This block holds a titrator's probes over a sample cup and is lowered with them; 300 are needed a year, and it lives in acid and alkali splashes. From its centre axis and underside (z = 0), at the lowest point the cup's 46.4 mm rim lies at z = -4, and the cup narrows to 30.8 mm inside at its floor, at z = -81; a bar 10 mm wide and 8 mm high carries the block from behind, from y = 23 backwards at z = 0 to 8, with M3 threads at y = 26.5 and 33.5. It must take an electrode (12 mm shaft, 91 mm long, 15 mm cap) that lifts straight out, a stirrer with a 10 mm stem and a 25 mm housing from z = 96 up, two 3 mm tubes set to depth by hand, and two M6 rinse connectors, and must rinse all the probes; it carries 0.5 kg, and up to 140 N from below if it meets a hand.

All four probes must fit a narrow cup and still come out singly. The stirrer stands 7.5 mm behind the axis and the electrode 12 mm in front. Upright, the electrode's cap would need 20 mm to pass the stirrer's housing and has 19.5 mm, so its bore leans 3° forward. That also brings its tip back towards the cup's middle.

Polypropylene resists the chemicals and turns cleanly. The disc is 78 mm across and 24 mm thick, with a 48 mm step below that covers the cup and stops 1 mm above its rim. The bar fills a groove, which keeps the block straight and centred on it; along the bar the two screws locate the block, to 0.2 mm either way in their 3.4 mm holes.

The tube holes are 3.2 mm, narrowing to 2.9 mm near the bottom: tight enough to hold a tube, short enough to slide it by hand. From each rinse feed, three 1 mm jets slant in at 40°, at the electrode, the stirrer and the nearer tube. A side M4 set screw holds the stirrer's stem.

The model, in OpenSCAD:

```openscad
// Head. It lies on the arm, which fills a groove in its underside.

$fn = 96;
eps = 0.01;

pitch_m6 = 1;  // ISO metric coarse
clearance_m3 = 3.4;
lead_in = 0.4;
arm_w = 10;
arm_h = 8;
arm_tip = 23;
head_d = 78;
head_h = 24;
head_chamfer = 1;
spigot_d = 48;
spigot_h = 3;
head_screw_y = [26.5, 33.5];
electrode_xy = [0, -12];
electrode_d = 12;
electrode_lean = 3;
electrode_sink = 0.6;
stirrer_xy = [0, 7.5];
rinse_feed_xy = [[-16, 0], [16, 0]];
// the jets start in the feeds and slant in at the probes
rinse_feed_depth = 22;
jet_d = 1;
jet_angle = 40;
jet_z = 6;
tip_jet_z = 2;
electrode_aim = [0, -8.5];
tip_xy = [-10, -7];
suction_xy = [10, -7];
lance_d = 3;
stem_d = 10;
barb_depth = 9;
key_way_d = 4.5;
set_screw_d = 4;
set_screw_x = 16;
set_screw_z = 6;

// Holes start at the origin and go down; a blind one ends in a drill point.
module drilled(d, depth, blind = false) {
    r = d / 2;
    rotate_extrude()
        polygon([
            [0, eps], [r, eps], [r, -depth - (blind ? 0 : eps)],
            [0, -depth - (blind ? r * tan(31) : eps)]
        ]);
}

// A through hole with a chamfered mouth.
module reamed(d, depth) {
    r = d / 2;
    rotate_extrude()
        polygon([
            [0, eps], [r + lead_in + eps, eps], [r, -lead_in],
            [r, -depth - eps], [0, -depth - eps]
        ]);
}

// Puts a hole's mouth in the top face.
module top(xy) {
    translate([xy.x, xy.y, head_h]) children();
}

// Puts a hole's mouth at x, looking right, level with the stirrer.
module side(x) {
    translate([x, stirrer_xy.y, set_screw_z]) rotate([0, 90, 0]) children();
}

// A fine bore from the head's underside up into a feed, which it meets at z; it points at a probe.
module jet(feed, probe, z) {
    toward = probe - feed;
    translate([feed.x, feed.y, z])
        rotate([0, -jet_angle, atan2(toward.y, toward.x)])
            drilled(jet_d, (z + spigot_h) / cos(jet_angle) + jet_d);
}

module blank() {
    r = head_d / 2;
    spigot_r = spigot_d / 2;
    rotate_extrude($fn = 192)
        polygon([
            [0, -spigot_h],
            [spigot_r - head_chamfer, -spigot_h],
            [spigot_r, -spigot_h + head_chamfer],
            [spigot_r, 0],
            [r - lead_in, 0],
            [r, lead_in],
            [r, head_h - head_chamfer],
            [r - head_chamfer, head_h],
            [0, head_h]
        ]);
}

module arm_groove() {
    translate([0, 0, -spigot_h - eps])
        linear_extrude(spigot_h + arm_h + eps)
            hull()
                for (y = [arm_tip, arm_tip + head_d / 2])
                    translate([0, y]) circle(d = arm_w + 0.1);
}

module electrode_hole() {
    top(electrode_xy)
        rotate([electrode_lean, 0, 0])
            translate([0, 0, -electrode_sink]) {
                // electrode seat
                cylinder(d = electrode_d + 3.5, h = 2);
                drilled(electrode_d + 0.2, head_h + spigot_h);
            }
}

difference() {
    blank();
    arm_groove();
    electrode_hole();

    // stirrer
    top(stirrer_xy) reamed(stem_d + 0.1, head_h + spigot_h);

    for (xy = [tip_xy, suction_xy])
        top(xy) {
            // lances
            drilled(lance_d + 0.2, head_h, blind = true);
            // lance grips: short, so that a hand can slide each tip to its depth
            drilled(lance_d - 0.1, head_h + spigot_h);
        }

    for (xy = rinse_feed_xy)
        top(xy) {
            // barbs
            translate([0, 0, -barb_depth]) cylinder(d = 6, h = barb_depth + eps);
            // feeds
            drilled(6 - pitch_m6, rinse_feed_depth, blind = true);
        }

    // jets at the electrode, the stirrer and the tips
    for (i = [0, 1]) {
        jet(rinse_feed_xy[i], electrode_aim, jet_z);
        jet(rinse_feed_xy[i], stirrer_xy, jet_z);
        jet(rinse_feed_xy[i], [tip_xy, suction_xy][i], tip_jet_z);
    }

    // arm
    for (y = head_screw_y)
        top([0, y]) drilled(clearance_m3, head_h - arm_h);

    // key way
    side(head_d / 2) drilled(key_way_d, head_d / 2 - set_screw_x, blind = true);

    // set screw
    side(set_screw_x) drilled(set_screw_d, set_screw_x);
}
```
